When a small balancing robot falls on its face, this piece has to reach the floor before the battery that it carries. Take as datum the middle of the pack's lower edge, projected onto the head's flat face: the 20 g pack is 43 mm long, 14 mm high and spans 2 to 17 mm out, and the axle of the 80 mm wheels lies 145 mm below and 5 mm out. The face has a slot 10.6 x 3.6 mm, 3 mm deep, centred 1.5 mm below the datum, and M2 threads 17.5 mm below it at x -17 and +21; the same screws hold a circuit board, 48 x 17 mm, centred 12 mm below the datum with its back 6 mm out and small parts on that back. One is needed for each of 100 robots a year.

The floor in a fall is a line that touches the tyres and the proudest point of the head. A nose reaching 22 mm out lands first and leaves the pack's upper edge almost 3 mm clear. Only the nose goes that far: the shelf is 48 mm long and 10 mm deep, and the nose tapers from 18 to 8 mm.

The piece is PETG, printed solid on the shelf's top face. The blow then runs along the layers of the 3 mm shelf into the head, and the posts rise without support.

Two posts, 6 mm wide, space the board 6 mm off the head, and the board's own screws pass through them. Above the screws the posts step back by 2.4 mm, to leave room for the parts behind the board. A tongue 10 mm wide and 2 mm long locates the shelf in its slot with 0.3 mm a side.

CAD program (build123d, mm):

```python
"""Battery ledge. Shelf for the battery, with a nose to fall on, on two posts that space the power board. Origin: on the head's face, in the middle of the shelf's top."""

from build123d import *

SCREW_HOLE_D = 2.4
LEDGE_Z = 185
LEDGE_L, LEDGE_T, LEDGE_DEPTH = 48, 3, 10
NOSE_DEPTH, NOSE_W, NOSE_ROOT_W = 22, 8, 18  # the ledge's nose takes a forward fall and keeps the pack 3 mm off the floor
POST_W, POST_RELIEF = 6, 2.4  # two posts under the ledge carry the power board
TONGUE_L, TONGUE_H = 10, 2  # the ledge is tabbed into the head
POWER_Z = 173
POWER_STAND = 6
POWER_HOLES = [(-17, -5.5), (21, -5.5)]
LOW = (Align.CENTER, Align.CENTER, Align.MIN)


def head_screws():
    return [(u, POWER_Z + v) for u, v in POWER_HOLES]


screws = [(x, z - LEDGE_Z) for x, z in head_screws()]
top, bottom = screws[0][1] + 2.6, screws[0][1] - POST_W / 2
with BuildPart() as ledge:
    with BuildSketch(Plane.XZ) as shelf:
        half = [(LEDGE_L / 2, 0), (LEDGE_L / 2, LEDGE_DEPTH), (NOSE_ROOT_W / 2, LEDGE_DEPTH), (NOSE_W / 2, NOSE_DEPTH)]
        Polygon(*half, *[(-x, y) for x, y in reversed(half)], align=None)
        fillet([v for v in shelf.vertices() if v.Y > 1], 3)
        Rectangle(TONGUE_L, TONGUE_H, align=(Align.CENTER, Align.MAX))
    extrude(amount=LEDGE_T)
    for x, _ in screws:
        with BuildSketch(Plane.YZ.offset(x)):
            Polygon((-LEDGE_T, 0), (-LEDGE_T, POWER_STAND - POST_RELIEF), (top + POST_RELIEF, POWER_STAND - POST_RELIEF),
                    (top, POWER_STAND), (bottom, POWER_STAND), (bottom, 0), align=None)
        extrude(amount=POST_W / 2, both=True)
    with Locations(*screws):
        Cylinder(SCREW_HOLE_D / 2, POWER_STAND, align=LOW, mode=Mode.SUBTRACT)

result = ledge.part
```
